Design the rear cover of a robotic mower. It closes the tail under the top shell, closes the inner side of both rear wheel arches, and keeps what they throw off the cables and housing inside, which reach y = ±115.

Datum: midway between the axles, at lawn level; x to the tail, z up. The shell's edge lies at z = 245 and runs through (245, ±119) and (326, 0). Between them it rounds off the corners at (317, ±101), and passes 7 mm inside them. Its bosses for 4.2 mm screws end at z = 239.5, at (226, ±109) and (307, ±34). The side covers end at x = 182. The wheels turn round x = 234, z = 99 with a radius of 99 mm, from y = ±184 outward. A cable loop behind the housing reaches x = 331, between z = 150 and 222. Its angled plug, at y = 0 and z = 190, reaches x = 336.

Two corner lamp lenses are bonded in under the shell's edge. Their feet are at z = 235.5, from x = 251 back and from y = ±62 outward.

No load but knocks and a hose. Sunlight all summer. 60,000 a year.

Sun, knocks and a large curved shape in one colour: moulded ASA, 3 mm thick.

A flange 13 mm wide lies under the shell's edge. Four wells in it, open upward, take the shell's bosses, and the screws are driven from below, out of sight.

From the flange the wall falls to a lip at z = 146 at the tail, x = 348. That leaves about 10 mm behind the cable loop and 7 mm behind its plug. Beside the wheels the wall turns out into an arch whose lip reaches about y = ±181 at z = 204, just inboard of the tyre.

Inside each arch a wall hangs at y = ±160, from x = 196 to 318 and down to z = 130. It stands between the wheel and the housing and catches what is thrown. It is 1.5 mm thick at its foot, and six ribs stiffen it.

The lenses get open recesses with 0.3 mm round them for fit and adhesive. Everything draws up or down, so the mould needs no slides.

CAD program (build123d, mm):

```python
"""Tail cover."""

import math
from build123d import *

WALL = 3  # covers and chassis
DRAFT = 1
SIDES = (-1, 1)  # left, right
CLEAR = 4.6
BOSS = 9


def both(points):
    """Each (x, y, ...) on the left and on the right."""
    return [(p[0], side * p[1], *p[2:]) for p in points for side in SIDES]


SHELL = [  # corner, blend of the shoulder, lip, foot of the lip, shoulder, rim
    (0, 2, (-260, 0, 243), (-272, 0, 247), (-349, 0, 224), (-361, 0, 214)),
    (0, 2, (-259, 38, 243), (-271, 40, 247), (-348, 55, 224), (-359, 66, 214)),
    (24, 2, (-256, 70, 244), (-267, 77, 248), (-343, 86, 224), (-349, 119, 215)),
    (0, 2, (-210, 98, 259), (-214, 105, 261), (-262, 113, 247), (-273, 136, 230)),
    (22, 6, (-160, 122, 274), (-161, 127, 274), (-168, 137, 266), (-183, 156, 246)),
    (12, 26, (-64, 110, 282), (-68, 119, 277), (-100, 166, 262), (-130, 203.5, 229.5)),
    (18, 34, (-16, 135, 282), (-20, 150, 273), (-48, 199, 255), (-77, 251, 213)),
    (0, 34, (40, 126, 280), (40, 142, 271), (20, 196, 254), (0, 251, 213)),
    (16, 34, (100, 115, 277), (100, 131, 268), (82, 192, 253), (84, 251, 214)),
    (0, 18, (140, 107, 275), (140, 123, 266), (127, 160, 258), (130, 195, 231)),
    (16, 3, (170, 101, 273), (172, 115, 263), (168, 126, 259), (176, 139, 245)),
    (20, 2, (206, 94, 271), (218, 104, 261), (238, 107, 258), (245, 119, 245)),
    (26, 2, (219, 62, 272), (233, 68, 263), (290, 89, 256), (317, 101, 245)),
    (0, 2, (222, 30, 274), (236, 34, 265), (300, 45, 258), (325, 45, 245)),
    (0, 2, (223, 0, 274), (237, 0, 265), (301, 0, 258), (326, 0, 245))]
SEAM = 0.3  # between neighbouring covers
SEAM_X = 182
FLANGE = 13  # inward, under the rim
TAIL = [  # from the shell's tenth station on: step, belt, hollow of the wheel arch, lip
    ((130, 150, 236), (130, 156, 232), (130, 160, 228), (130, 168, 222)),
    ((176, 141, 236), (176, 146, 231), (176, 151, 222), (176, 170, 218)),
    ((246, 121, 235), (246, 128, 227), (250, 131, 203), (250, 181, 204)),
    ((319, 103, 235), (333, 110, 222), (335, 113, 176), (318, 186, 168)),
    ((327, 45, 235), (344, 47, 222), (345, 49, 180), (347, 90, 146)),
    ((328, 0, 235), (345, 0, 222), (346, 0, 180), (348, 0, 146))]
LINER_X, LINER_Y, LINER_Z, LINER_RIBS = (196, 318), 160, 130, 6  # the ribbed wall in each rear wheel arch
TAIL_WELLS = [(226, 109, 246), (307, 34, 246)]
WELL_DEPTH = 9
LAMP_X = 251
LAMP_Y = 62
LAMP_Z = 235.5


def lean(height, angle=DRAFT):
    return abs(height) * math.tan(math.radians(angle))


def toward(p, q, reach, most=0.45):
    return p + (q - p) * min(reach / (q - p).length, most)


def spans(points, corners):
    """A smooth line from the centre line in front to the centre line at the tail, as poles of arcs and straights: rounded over corners[i] at a station, or flowing past it."""
    poles = [Vector(points[0].X, points[1].Y / 3, points[0].Z), *points[1:-1], Vector(points[-1].X, points[-2].Y / 3, points[-1].Z)]
    out, start = [], points[0]
    for p, q, r, s in zip(poles, poles[1:], corners, corners[1:]):
        end = toward(p, q, r, 0.45 if s else 0.7) if r else toward(q, p, s, 0.7) if s else (p + q) / 2
        out.append([start, p, end])
        start = end
        if r and s:
            start = toward(q, p, s)
            out.append([end, start])
    return [*out, [start, poles[-1], points[-1]]]


def surface(lines, corners, blends=None):
    """The loft from line to line, on both sides; blends[j] rounds the crease at line j by so much at each station."""
    bands, last = [], lines[0]
    for j, line in enumerate(lines[1:], 1):
        if j in (blends or {}):
            before, after = ([toward(p, q, r, 0.7) for p, q, r in zip(line, lines[k], blends[j])] for k in (j - 1, j + 1))
            bands += [[last, before], [before, line, after]]
            last = after
        else:
            bands.append([last, line])
            last = line
    patches = [patch for band in bands for patch in zip(*(spans(line, corners) for line in band))]
    return [Face.make_bezier_surface([[(p.X, side * p.Y, p.Z) for p in row] for row in patch]) for side in SIDES for patch in patches]


def flat_end(line, corners):
    return Face(Wire([Edge.make_bezier(*[(p.X, side * p.Y, p.Z) for p in span]) for side in SIDES for span in spans(line, corners)]))


def closed(faces):
    solid = Solid(Shell(faces))
    return solid if solid.volume > 0 else Solid(solid.wrapped.Reversed())


def body(lines, corners, blends=None):
    """The solid inside the lines, of which the first and the last are level."""
    return closed([*surface(lines, corners, blends), flat_end(lines[0], corners), flat_end(lines[-1], corners)])


def inset(lines, depth, capped=False):
    """The lines moved into the material by depth. capped: a level face closes the first one."""
    moved = []
    for j, line in enumerate(lines):
        row = []
        for i, p in enumerate(line):
            along = [v.normalized() for v in ([p - line[i - 1]] if i else []) + ([line[i + 1] - p] if i < len(line) - 1 else [])]
            along = along if len(along) == 2 else [Vector(0, math.copysign(1, along[0].Y), 0)]
            across = ([p - lines[j - 1][i]] if j else []) + ([lines[j + 1][i] - p] if j < len(lines) - 1 else [])
            normals = [t.cross(s).normalized() for t in along for s in across] + [Vector(0, 0, 1)] * len(along) * (capped and not j)
            mean = sum(normals, Vector()).normalized()
            step = mean * (-depth * len(normals) / sum(mean.dot(n) for n in normals))
            row.append(p + (Vector(step.X, step.Y, -depth) if capped and not j else step))
        moved.append(row)
    return moved


def skin(lines, corners, wall, blends=None, capped=False):
    """A wall of even thickness under the surface through the lines."""
    inner = inset(lines, wall, capped)
    top = [flat_end(lines[0], corners), flat_end(inner[0], corners)] if capped else surface([lines[0], inner[0]], corners)
    return closed([*surface(lines, corners, blends), *surface(inner, corners, blends), *surface([lines[-1], inner[-1]], corners), *top])


def spread(line, reach, rise=0, z=None):
    """The line moved outward by reach, and up by rise or to the level z."""
    plan = [Vector(p.X, p.Y) for p in line]
    moved = inset([[p + Vector(0, 0, 1) for p in plan], plan], -reach)[1]
    return [Vector(q.X, q.Y, p.Z + rise if z is None else z) for p, q in zip(line, moved)]


def column(table, k):
    return [Vector(row[k]) for row in table]


def grown(points, reach):
    """An anticlockwise polygon, moved outward."""
    out = []
    for a, p, b in zip([points[-1], *points], points, [*points[1:], points[0]]):
        n, m = ((Vector(v) - Vector(u)).normalized().cross(Vector(0, 0, 1)) for u, v in ((a, p), (p, b)))
        q = Vector(p) + (n + m) * (reach / (1 + n.dot(m)))
        out.append((q.X, q.Y))
    return out


def frame(points, z, radius=0, reach=0):
    """A polygon at the level z with rounded corners, grown by reach."""
    if sum(a[0] * b[1] - a[1] * b[0] for a, b in zip(points, [*points[1:], points[0]])) < 0:
        points = points[::-1]
    corners = [Vector(*p, z) for p in grown(points, reach)]
    if not radius:
        return Wire.make_polygon(corners)
    arcs = []
    for a, p, b in zip([corners[-1], *corners], corners, [*corners[1:], corners[0]]):
        u, v = (a - p).normalized(), (b - p).normalized()
        r, half = max(radius + (reach if u.cross(v).Z < 0 else -reach), 0.3), math.radians(u.get_angle(v)) / 2
        arcs.append((p + u * (r / math.tan(half)), p + (u + v).normalized() * (r / math.sin(half) - r), p + v * (r / math.tan(half))))
    return Wire([e for arc, after in zip(arcs, [*arcs[1:], arcs[0]]) for e in (Edge.make_three_point_arc(*arc), Edge.make_line(arc[2], after[0]))])


def stack(points, levels, radius=0, at=Plane.XY):
    """A solid through one outline at several (level, growth)."""
    return Solid.make_loft([at * frame(points, z, radius, reach) for z, reach in levels], ruled=True)


def block(points, root, tip, radius=0, draft=DRAFT, reach=0, at=Plane.XY):
    """An outline at the level root that narrows with its draft toward the level tip."""
    if not draft:
        return Solid.extrude(at * Face(frame(points, root, radius, reach)), at.z_dir * (tip - root))
    return stack(points, [(root, reach), (tip, reach - lean(tip - root, draft))], radius, at)


def oblong(x0, x1, y0, y1):
    return [(x0, y0), (x1, y0), (x1, y1), (x0, y1)]


def mirrored(half):
    """An outline from its half at y > 0."""
    return [*half, *((x, -y) for x, y in half[::-1] if y)]


def peg(x, y, root, tip, d, draft=DRAFT, at=Plane.XY):
    """A round boss or core pin, d across at its tip."""
    base = at * Plane((x, y, root), x_dir=(1, 0, 0), z_dir=(0, 0, tip - root)).location
    r, h = d / 2, abs(tip - root)
    return Solid.make_cone(r + lean(h, draft), r, h, Plane(base)) if draft else Solid.make_cylinder(r, h, Plane(base))


def hole(x, y, z0, z1, d, at=Plane.XY):
    return peg(x, y, z0, z1, d, 0, at)


def rib(a, b, root, tip, thick=1.8):
    """A wall from a to b, thick at its tip."""
    way = (Vector(b) - Vector(a)).normalized()
    half = way.cross(Vector(0, 0, 1)) * (thick / 2 + lean(tip - root, 0.6))
    return block([(p.X, p.Y) for p in (Vector(a) + half, Vector(b) + half, Vector(b) - half, Vector(a) - half)], root, tip, draft=0.6)


def cut(*shapes):
    add(list(shapes), mode=Mode.SUBTRACT)


def cup(x, y, mouth, floor, d, wall=2.5):
    """A well for a screw, d across inside: its outside, and its hollow. floor: the level of the face that bears."""
    way = math.copysign(1, floor - mouth)
    return peg(x, y, mouth, floor, d + 2 * wall), peg(x, y, mouth - way * 4, floor - way * wall, d)


def pads(*pairs):
    """Adds each pair's first solid, and cuts its second."""
    add([pair[0] for pair in pairs])
    cut(*(pair[1] for pair in pairs))


RIM = column(SHELL, 5)
TAIL_CORNERS = [0, 4, 0, 20, 26, 0, 0]
TAIL_RIM = [Vector(120, 0, 245), Vector(130, 148, 245), Vector(176, 140, 245), *RIM[11:]]
TAIL_LINES = [spread(TAIL_RIM, -FLANGE, -SEAM - 2), spread(TAIL_RIM, 0, -SEAM - 1), *([Vector(118 - 2 * k, 0, TAIL[0][k][2]), *column(TAIL, k)] for k in range(4))]
TAIL_BLENDS = {4: [30] * len(TAIL_RIM)}


def add_wells(wells):
    pads(*(cup(x, y, top, top - WELL_DEPTH, BOSS + 1.4) for x, y, top in wells))
    cut(*(hole(x, y, top - WELL_DEPTH - 1, top, CLEAR) for x, y, top in wells))


def lamp_room(side, reach=0.0):
    return stack(oblong(LAMP_X, 360, side * LAMP_Y, side * 150), [(LAMP_Z, reach + 0.2), (LAMP_Z + 20, reach + (0.6 if reach else -0.2))])


def arch_liner(side):
    (x0, x1), y = LINER_X, side * LINER_Y
    ribs = [rib((x, y), (x, y + side * 4.5), 222, LINER_Z + 1, 1) for x in (x0 + (k + 0.5) * (x1 - x0) / LINER_RIBS for k in range(LINER_RIBS))]
    return rib((x0, y), (x1, y), 222, LINER_Z, 1.5).fuse(*ribs)


middle = inset(TAIL_LINES, WALL / 2)
under = body([spread(middle[0], 0, z=252), *middle, spread(middle[-1], 0, z=100)], TAIL_CORNERS, {k + 1: reach for k, reach in TAIL_BLENDS.items()})
with BuildPart() as cover:
    add(skin(TAIL_LINES, TAIL_CORNERS, WALL, TAIL_BLENDS))
    add([arch_liner(side) & under for side in SIDES])
    add(block(mirrored([(SEAM_X + SEAM, 168), (SEAM_X + 80, 190), (400, 230)]), 100, 300, 24, 0), mode=Mode.INTERSECT)
    cut(*(lamp_room(side, 0.3) for side in SIDES))
    add_wells(both(TAIL_WELLS))

result = cover.part
```
